In a two-stage planetary reducer, this part collects the torque of the first stage's three planets and passes it to the second stage's sun: 15.4 N m at peak.

Measure from the hardened washer on which it may run, 30 mm inside and 47 outside. The planets turn on stepped pins with 5 mm shanks, at radius 16.8 and evenly spaced. The washers under the planets must lie no more than 5 mm up. The middle of each planet is 3.6 mm beyond your face. The sun has 24 teeth of module 1, thinned by 0.05 mm for backlash; they run on through your part with their tips ground down to 23.5 mm. Sun and carrier float together, about 0.3 mm from the washer; a needle bearing inside the sun centres them. The housing around is 57 mm wide.

It runs in grease. We need 1,000 a year.

A flat disc is enough: 46 mm across, so that it runs fully on the washer, and 4.5 mm thick, which with the 0.3 mm float stays under the 5 mm limit.

The sun's own shortened teeth serve as the spline, so no key is needed. The carrier's 24 matching grooves are broached 0.04 mm tight across the tips, with 0.02 mm of play at the flanks, and pressed on. They bear about 0.45 mm deep: 15,400 / 11.5 / (24 x 0.45 x 4.5) is about 28 MPa.

Each pin pushes with 15,400 / 3 / 16.8 = 306 N, 3.6 mm beyond the face, so it tries to tilt in its hole. The 5 mm holes are therefore reamed through the full thickness for a press fit. About 2.5 mm of metal stays between hole and spline. 42CrMo4 carries the edge pressure in the holes without hardening, which would distort them. The disc is turned from bar.

CAD program (build123d, mm):

```python
"""Carrier. The washer's running face lies at z = 48.5, and the planets are on the +z side."""

from math import acos, cos, degrees, pi, radians, sin, tan
from build123d import *

TIGHT = 0.02  # interference of a press fit
PRESSURE_ANGLE = 20
M1 = 0.8
SUN1 = 12
PLANET1 = 30
M2 = 1
SUN2 = 24
PLANETS = 3
BACKLASH = 0.05
ORBIT1 = M1 * (SUN1 + PLANET1) / 2
PIN1_SEAT_D = 5
THRUST_T = 1
THRUST_SUNK = 0.5
CARRIER_PLAY = 0.3
CHEEK_FLOOR = 48
CARRIER_D, CARRIER_T, SPLINE_D = 46, 4.5, 23.5
CHEEK_THRUST_Z = CHEEK_FLOOR - THRUST_SUNK
CARRIER_Z = CHEEK_THRUST_Z + THRUST_T + CARRIER_PLAY
CARRIER_TOP = CARRIER_Z + CARRIER_T


def polar(r, angle):
    return r * cos(radians(angle)), r * sin(radians(angle))


def flank(module, teeth, shift, thin, low, high, steps=5):
    """One involute flank between two radii, as (radius, degrees from the tooth's middle)."""
    alpha = radians(PRESSURE_ANGLE)
    base = module * teeth / 2 * cos(alpha)
    half = (pi / 2 + 2 * shift * tan(alpha) - thin / module) / teeth + tan(alpha) - alpha
    start = max(low, base)
    radii = [start + (high - start) * k / (steps - 1) for k in range(steps)]
    return [(r, degrees(half - tan(acos(base / r)) + acos(base / r))) for r in radii]


def toothed(teeth, side, root):
    """A gear's outline from one flank; a tooth points along +x."""
    with BuildSketch() as sketch:
        with BuildLine():
            for k in range(teeth):
                mid, step = 360 * k / teeth, 360 / teeth
                (foot_r, foot), (tip_r, tip) = side[0], side[-1]
                for hand in (-1, 1):
                    Spline(*[polar(r, mid + hand * a) for r, a in side])
                    if root < foot_r - 1e-6:
                        Line(polar(root, mid + hand * foot), polar(foot_r, mid + hand * foot))
                ThreePointArc(polar(tip_r, mid - tip), polar(tip_r, mid), polar(tip_r, mid + tip))
                ThreePointArc(polar(root, mid + foot), polar(root, mid + step / 2), polar(root, mid + step - foot))
        make_face()
    return sketch.sketch


def spline_flank():
    """The flank of the carrier's spline, which takes the shortened teeth of the second sun."""
    return flank(M2, SUN2, 0, BACKLASH - TIGHT, 0, (SPLINE_D - 2 * TIGHT) / 2, 3)


def outline(profile):
    """(radius, z) corners of a turned profile given as (diameter, z) or (diameter, z, chamfer)."""
    corners, points = [Vector(p[0] / 2, p[1]) for p in profile], []
    for k, p in enumerate(profile):
        ways = [(corners[(k + s) % len(corners)] - corners[k]).normalized() * p[2] for s in (-1, 1)] if len(p) > 2 else [Vector()]
        points += [((corners[k] + w).X, (corners[k] + w).Y) for w in ways]
    return points


def section(profile):
    """The half section of a turned piece, ready to revolve about z."""
    with BuildSketch(Plane.XZ) as sketch:
        with BuildLine():
            Polyline(*outline(profile), close=True)
        make_face()
    return sketch.sketch


def ring(bore, outside, low, high, edge=0):
    """The profile of a plain ring."""
    corners = [(bore, low), (outside, low), (outside, high), (bore, high)]
    return [(*c, edge) if edge and c[0] else c for c in corners]


def circle_of(diameter, count, start=0):
    return [polar(diameter / 2, start + 360 * k / count) for k in range(count)]


PIN1_HOLES = circle_of(2 * ORBIT1, PLANETS)
SPLINE_BORE = 2 * spline_flank()[0][0]
CARRIER = ring(SPLINE_BORE - 0.1, CARRIER_D, CARRIER_Z, CARRIER_TOP, 0.3)

with BuildPart() as carrier:
    revolve(section(CARRIER), Axis.Z)
    extrude(toothed(SUN2, spline_flank(), SPLINE_BORE / 2).rotate(Axis.Z, 180 / SUN2), CARRIER_TOP, mode=Mode.SUBTRACT)
    with Locations(*[(x, y, CARRIER_TOP) for x, y in PIN1_HOLES]):
        CounterSinkHole(PIN1_SEAT_D / 2, PIN1_SEAT_D / 2 + 0.2, counter_sink_angle=90)

result = carrier.part
```
